- This part closes the rear end of a small pneumatic cylinder and lets air in and out there.
- Positions count from its outer end face, forward along the axis.
- The barrel is a steel tube of 16 mm bore and 17.2 mm outside. Its end lies at 10.5 mm. The joint is never opened, and an O-ring 14 x 1 mm seals it.
- A speed controller screws in from the side at 5 mm: M5 x 0.8, on a 7.8 mm washer seated 7.5 mm from the axis.
- A urethane stop ring, 12.2 mm across with a 12.8 mm foot, rests with its back at 15.5 mm. The piston strikes it at up to 500 mm/s.
- Pressure is 0.7 MPa at most, or 141 N on the cover.
- Switches slide along the barrel and may overlap this part, so nothing may stand above 17.2 mm there.
- 2,000 a year.

The switches may run over this cover, so I make it flush with the barrel at 17.2 mm and put the fastening inside. The barrel's end is rolled into a groove 15.3 mm across; its lip bears on 16 mm² of brass, and 141 N gives 9 MPa. The O-ring lies inboard of that groove, where the tube is still round.

I turn it from brass bar, mill and tap the port, and nickel plate it. The port's flat is 9 mm across and just fits between the end face and the barrel, with 0.5 mm left at the back.

A blind gallery, 6.5 mm across, starts 2 mm from the outer face and leads the air forward. The spigot is only 6 mm long, enough for rolling groove, O-ring and stop ring. The stop ring's seat is undercut from 12 to 12.6 mm, so the rubber foot snaps in and stays.

The part in FreeCAD (millimetres):

```python
"""Head cover."""

import FreeCAD as App
import Part
from FreeCAD import Vector

BORE = 16
BODY_D = 17.2
EDGE = 0.3
SMALL_EDGE = 0.2
DUST_COVER_L, ROD_COVER_L, BARREL_L, HEAD_COVER_L = 17, 16.5, 172, 10.5
BARREL_X = DUST_COVER_L + ROD_COVER_L
REAR_X = BARREL_X + BARREL_L + HEAD_COVER_L
REAR_PORT_X = REAR_X - 5
M5 = (5, 0.8)
PORT_FACE_R, PORT_FACE_D = 7.5, 9
SPIGOT_D = BORE - 0.05
HEAD_SPIGOT_L = 6
SPIGOT_LEAD = 1
CRIMP_D = 15.3
CRIMP_W = 1.1
COVER_RING_AT = 2.5
COVER_GROOVE_D = 14.4
COVER_GROOVE_W = 1.5
GALLERY_D, HEAD_FLOOR = 6.5, 2
BUMPER_SEAT_D = 12
BUMPER_SUNK = 1
DOVETAIL, DOVETAIL_L = 0.6, 0.7
ALONG_X = Vector(1, 0, 0)


def half_section(corners):
    """The half section of a round piece, from its corners as (diameter, z)."""
    points = [Vector(d / 2, 0, z) for d, z in corners]
    return Part.Face(Part.makePolygon(points + points[:1]))


def solid_section(outline):
    return half_section([(0, outline[0][1]), *outline, (0, outline[-1][1])])


def turned(section):
    return section.revolve(Vector(0, 0, 0), Vector(0, 0, 1), 360)


def broken(d, z0, z1, edge=EDGE):
    """The outline of a cylinder with both edges chamfered."""
    return [(d - 2 * edge, z0), (d, z0 + edge), (d, z1 - edge), (d - 2 * edge, z1)]


def bore(d, z0, z1):
    return Part.makeCylinder(d / 2, z1 - z0, Vector(0, 0, z0))


def lead_in(d, z, way, size=EDGE):
    """A chamfer at the mouth z of a bore that runs on along way."""
    return turned(solid_section([(d + 2 * size, z), (d, z + way * size)]))


def groove(root_d, z0, width):
    return turned(half_section([(root_d, z0), (2 * BODY_D, z0), (2 * BODY_D, z0 + width), (root_d, z0 + width)]))


def cross_hole(d, z, x0, x1):
    hole = Part.makeCylinder(d / 2, x1 - x0, Vector(x0, 0, z), ALONG_X)
    # seam to the side, where the port face runs out of the body
    return hole.rotated(Vector(x0, 0, z), ALONG_X, 90)


def port(body, z):
    body = body.cut(cross_hole(PORT_FACE_D, z, PORT_FACE_R, BODY_D))
    return body.cut(cross_hole(M5[0], z, 0, BODY_D))


def cover_outline(length, spigot):
    end = length + spigot
    return [*broken(BODY_D, 0, length), (SPIGOT_D, length), (SPIGOT_D, end - SPIGOT_LEAD), (SPIGOT_D - SPIGOT_LEAD, end)]


def dovetail(d, z0, z1):
    return [(d + DOVETAIL, z0), (d, z0 + DOVETAIL_L), (d, z1)]


def cover_body(length, spigot):
    """Body, spigot, rolling groove, O-ring groove and the stop ring's seat."""
    body = turned(solid_section(cover_outline(length, spigot)))
    body = body.cut(groove(CRIMP_D, length, CRIMP_W))
    body = body.cut(groove(COVER_GROOVE_D, length + COVER_RING_AT, COVER_GROOVE_W))
    body = body.cut(turned(solid_section(dovetail(BUMPER_SEAT_D, length + spigot - BUMPER_SUNK, length + spigot))))
    body = body.cut(lead_in(BUMPER_SEAT_D, length + spigot, -1, SMALL_EDGE))
    return body.removeSplitter()


cover = cover_body(HEAD_COVER_L, HEAD_SPIGOT_L)
cover = cover.cut(bore(GALLERY_D, HEAD_FLOOR, HEAD_COVER_L + HEAD_SPIGOT_L))
cover = port(cover, REAR_X - REAR_PORT_X)

result = cover
Part.show(result)
```
